This part is the fixed half of a dry knife-edge hinge, on which the armature of a contactor's magnet rocks.

- It sits on the front face of a flat steel plate 130 mm wide. The hinge edge runs across the plate, 6 mm in front of that face.
- The plate has two M6 threads, 54 mm either side of its middle and 10 mm above the edge.
- The armature's hardened saddle hooks round the edge from the front and from below. Its inside bend has a radius of 1.5 mm and is 124 mm wide; its legs stand at 104°.
- The armature swings 7°. At rest the saddle's front leg leans 7° away from the plate. When closed, its lower leg is square to the plate.
- Springs, contacts and magnet together press up to about 430 N on the edge, apart from shocks.
- It works in dusty air, up to 200 times an hour, without oil.
- 1,500 are needed a year.

With no oil allowed, the hinge has to roll rather than slide. The bar's long edges have a radius of 0.5 mm, smaller than the saddle's 1.5 mm, so one edge rolls in the bend.

The load is 430 / 124 = 3.5 N per mm of edge. For steel on steel with these radii, that gives a contact pressure of √(3.5 × 115,000 / (π × 0.75)) = 410 MPa. I case-harden 16MnCr5 for a wear-resistant edge and leave that edge unplated, because zinc would rub off into the hinge.

A square corner suits the swing: at rest the saddle's 104° leaves 7° free on each side, and closing takes up the lower 7°. Bright drawn flat of 20 × 6 mm already has the section, except that its corners come sharp. So the bar is only sawn to 130 mm and drilled, and its long edges are rounded to 0.5 mm before hardening.

The saddle's front leg passes less than 1 mm from the bar near the edge. The two 6.6 mm holes are therefore countersunk to 14.2 mm, which sinks an M6 head 0.4 mm below the face.

The model, in build123d:

```python
"""Prism.

The origin is on the plate's face, midway between the two screws. z points away from the plate,
y runs along the bar and x points down, so the hinge edge is at x = 10, z = 6.
"""

from math import radians, sin, tan
from build123d import *

SIDES = (-1, 1)
YOKE_W = 130
PRISM_T = 6
PRISM_H = 20
PRISM_SINK = 14.2
PRISM_R = 0.5
EDGE_Y = 54  # from the bar's middle to each screw


def rounded(points, closed):
    """Lines through (x, y) or (x, y, corner radius)."""
    p, edges, last = [Vector(*q[:2]) for q in points], [], None
    for i, q in enumerate(points):
        start = end = p[i]
        if len(q) > 2:
            a, b = (p[i - 1] - p[i]).normalized(), (p[(i + 1) % len(p)] - p[i]).normalized()
            half = radians(a.get_angle(b)) / 2
            start, end = p[i] + a * q[2] / tan(half), p[i] + b * q[2] / tan(half)
        if last is None:
            first = start
        elif (start - last).length > 1e-6:
            edges.append(Edge.make_line(last, start))
        if len(q) > 2:
            edges.append(Edge.make_three_point_arc(start, p[i] + (a + b).normalized() * (q[2] / sin(half) - q[2]), end))
        last = end
    return Wire(edges + [Edge.make_line(last, first)] * closed)


def outline(*points, mode=Mode.ADD):
    """Sketches a polygon, anticlockwise, with its corner radii."""
    add(Face(rounded(points, True)), mode=mode)


def span(x0, x1, y0, y1, r=0, mode=Mode.ADD):
    """Sketches a rectangle by its sides."""
    (x0, x1), (y0, y1) = sorted((x0, x1)), sorted((y0, y1))
    outline(*[(x, y, r) if r else (x, y) for x, y in ((x0, y0), (x1, y0), (x1, y1), (x0, y1))], mode=mode)


with BuildPart() as p:
    with BuildSketch(Plane.XZ):
        span(-PRISM_H / 2, PRISM_H / 2, 0, PRISM_T, PRISM_R)
    extrude(amount=YOKE_W / 2, both=True)
    with Locations(*[(0, s * EDGE_Y, PRISM_T) for s in SIDES]):
        CounterSinkHole(3.3, PRISM_SINK / 2, counter_sink_angle=90)  # ISO 10642 M6

result = p.part
```
